Everything in a bag gripper hangs from this part, which goes up against a robot's tool face. Origin: middle of the tool face; x across, y to the rear.

- Tool face 94 × 48 mm, with M8 threads 15 mm deep at (7, −13), (22, −13), (−7, 13), (−22, 13) and 6 mm dowels at (−24, −14), (24, 10).
- Two side walls below, 15 mm thick, inner faces at x = ±41.5, with M5 threads in the middle of their top edges at y = ±45 and ±85 and 4 mm dowels at y = ±65.
- Four M8 stop pegs at x = 0 and −22 in front, 0 and 22 behind. Each must clamp anywhere from 82.5 to 102.5 mm from the middle.
- On top: an air block with M4 screws at (2, 54.5), (20, 54.5), and a sensor box with M4 screws at (−29.5, 75), (−29.5, 93).
- Load: 11 kg at 16 m/s². The gripper must come off by hand.
- 60 a year.

A flat plate of 113 × 224 × 12 mm reaches the walls' outer faces and leaves 5 mm beyond the peg slots. It is milled from 6061: outline, slots and threads from below, then counterbores and tool dowels from above.

Upward the load is 11 × (9.8 + 16) = 284 N, which is little for this section. The fasteners settle the thickness: 12 mm leaves 6.5 mm under the sunk M5 heads, and an M8 × 25 screw from below still gets 13 mm of thread in the tool face.

The pegs pass through slots 9 mm wide, with 20 mm between end centres, so they can be set to the bags without new holes.

The dowels stand tight in the tool face and the walls. Here their holes are reamed 0.05 mm larger, 6.05 and 4.05, so that both of a pair enter and the plate comes off by hand. The unequal tool dowel positions allow only one way round.

CAD program (build123d, mm):

```python
"""Top plate. z = 0 is its underside; the tool face, the brief's origin, lies at z = 12."""

from build123d import *

CLEAR = {3: 3.4, 4: 4.5, 5: 5.5, 6: 6.6, 8: 9, 10: 11, 12: 13.5}
COUNTERBORE = {3: (6.5, 3.5), 4: (8, 4.5), 5: (10, 5.5), 6: (11, 6.5)}
REAM_STOCK = 0.2
DOWEL_SLIP = 0.05  # the top plate is reamed so much over the pairs of dowels that stand in uprights and tool block
TOOL_SCREWS = [(side * x, -side * 13) for side in (-1, 1) for x in (7, 22)]  # where a key passes fingers, guides and brackets from below
TOOL_DOWELS = [(-24, -14), (24, 10)]  # they let the gripper on one way round only
TOP_DEEP = 112
TOP_T = 12
UPRIGHT_T = 15
UPRIGHT_GAP = 83
UPRIGHT_SCREWS = (-85, -45, 45, 85)
UPRIGHT_DOWELS = (-65, 65)
SMALL_DOWEL_DEEP = 5.5
BAR_Y = 130
FRONT_STROKE = 30
HEAD_T = 10
BUMPER_D = 15
PEG_X = (0, -22)
PEG_D = 8
PEG_SHIFT = 20
MANIFOLD_Y = 54.5
MANIFOLD_SCREWS = (2, 20)
SPLITTER_AT = (-32.5, 84)
SPLITTER_SCREWS = [(3, y) for y in (-9, 9)]
UPRIGHT_X = UPRIGHT_GAP / 2 + UPRIGHT_T / 2
TOP_HALF = UPRIGHT_GAP / 2 + UPRIGHT_T
PEG_Y = -(BAR_Y - HEAD_T - FRONT_STROKE - BUMPER_D / 2)
PEG_SLOTS = [(side * x, side * (PEG_Y - PEG_SHIFT / 2)) for side in (1, -1) for x in PEG_X]
UP, DOWN = (Align.CENTER, Align.CENTER, Align.MIN), (Align.CENTER, Align.CENTER, Align.MAX)


def mouths(points, normal=(0, 0, 1)):
    """Places on a face, with z out of the material."""
    return Locations(*[Plane(origin=p, z_dir=normal).location for p in points])


def level(points, z):
    return [(x, y, z) for x, y in points]


def drilled(d, deep):
    Cylinder(d / 2, deep, align=DOWN, mode=Mode.SUBTRACT)


def reamed(d, deep):
    """A blind dowel hole, drilled a little deeper than the reamer goes."""
    drilled(d, deep)
    drilled(d - REAM_STOCK, deep + 0.6)


def counterbored(d, through):
    drilled(CLEAR[d], through)
    drilled(*COUNTERBORE[d])


TOP_SCREWS = [(side * UPRIGHT_X, y) for side in (1, -1) for y in UPRIGHT_SCREWS]
TOP_DOWELS = [(side * UPRIGHT_X, y) for side in (1, -1) for y in UPRIGHT_DOWELS]
TOP_M4 = [(x, MANIFOLD_Y) for x in MANIFOLD_SCREWS] + [(SPLITTER_AT[0] + x, SPLITTER_AT[1] + y) for x, y in SPLITTER_SCREWS]

with BuildPart() as plate:
    Box(2 * TOP_HALF, 2 * TOP_DEEP, TOP_T, align=UP)
    with BuildSketch():
        with Locations(*PEG_SLOTS):
            SlotCenterToCenter(PEG_SHIFT, CLEAR[PEG_D], rotation=90)
    extrude(amount=TOP_T, mode=Mode.SUBTRACT)
    with mouths(level(TOOL_SCREWS, TOP_T)):
        drilled(CLEAR[8], TOP_T)
    with mouths(level(TOOL_DOWELS, TOP_T)):
        reamed(6 + DOWEL_SLIP, SMALL_DOWEL_DEEP)
    with mouths(level(TOP_SCREWS, TOP_T)):
        counterbored(5, TOP_T)
    with mouths(level(TOP_DOWELS, 0), (0, 0, -1)):
        reamed(4 + DOWEL_SLIP, SMALL_DOWEL_DEEP)
    with mouths(level(TOP_M4, TOP_T)):
        drilled(4, TOP_T)

result = plate.part
```
